- Lights a small display from behind, evenly, using three blue lamps on the circuit board below the visible area.
- Datum: board centre and board face, in mm.
- Lamps at x = -9, 0 and 9, shining upward from about y = -5.2.
- Visible display: 27 × 17.6, centred at y = 6.8. Its glass is 3.2 in front of the board; a 0.1 film lies on each side of the part.
- The board is 1.6 thick, 31.8 × 40.8, with two 1.5 holes at (±13, 18.3) for locating.
- Keep clear of the display's pins, in a row at y = -7.8, with clips that reach up to y = -5.45 behind the glass and stand 0.3 off it, and of pin tails at y = 18.5, out to x = ±6.7, which stand 1.4 above the board.
- No load beyond handling; the glass is taped on top.
- Make 200,000 a year.

Acrylic carries light with little loss and moulds to a polished surface, so the part is a clear plate, 3 thick to fill the gap between the films.

The plate is 30 wide and runs from y = -5.2 to 17.05, past the visible area on every side. Three half-round hollows of 1.5 radius in the lower edge face the lamps. Their curved walls spread the light sideways, which matters because only 1.7 mm lies between hollow and visible area. Fine dots on the back, etched into the mould, throw the light forward.

Two ears, each 3 wide, rise above the plate at x = ±13, outside the row of pin tails. Each has a 1.2 peg in a 1.5 hole, 1.6 long, so that with the film beneath it ends just short of the board's far side. The pegs only locate; tape holds the stack together.

CAD program (FreeCAD, mm):

```python
"""Light guide. z = 0 is the plate's back, 0.1 in front of the board's face; x and y are from the board's centre."""

import FreeCAD as App
import Part
from FreeCAD import Vector

SIDES = (-1, 1)
FIT = 0.15
COVE_R = 0.4
VIEW_Y = 6.8
LIGHT_W, LIGHT_H, LIGHT_T = 30, 20.5, 3  # light guide
INLET_Y, INLET_R, INLETS, INLET_PITCH = -5.2, 1.5, 3, 9  # hollows in its edge fan out the light of the lamps
PEGS, PEG_D, EAR_W = [(s * 13, 18.3) for s in SIDES], 1.5, 3
BOARD_T = 1.6


def rounded_plate(width, height, x, y):
    """Plate with rounded corners, centred on x, with its low edge at y."""
    plate = Part.makeBox(width, height, LIGHT_T, Vector(x - width / 2, y, 0))
    corners = [e for e in plate.Edges if e.BoundBox.ZLength > LIGHT_T / 2]
    return plate.makeFillet(COVE_R, corners)


# The dots etched on its back, which throw the light forward, are not modelled
guide = rounded_plate(LIGHT_W, VIEW_Y + LIGHT_H / 2 - INLET_Y, 0, INLET_Y)
for i in range(INLETS):
    x = (i - (INLETS - 1) / 2) * INLET_PITCH
    guide = guide.cut(Part.makeCylinder(INLET_R, LIGHT_T, Vector(x, INLET_Y, 0)))

ears = [rounded_plate(EAR_W, 2 * EAR_W, x, y - 1.5 * EAR_W) for x, y in PEGS]
guide = guide.multiFuse(ears).removeSplitter()

pegs = [Part.makeCylinder(PEG_D / 2 - FIT, BOARD_T, Vector(x, y, -BOARD_T)) for x, y in PEGS]
guide = guide.multiFuse(pegs).removeSplitter()

result = guide
Part.show(result)
```
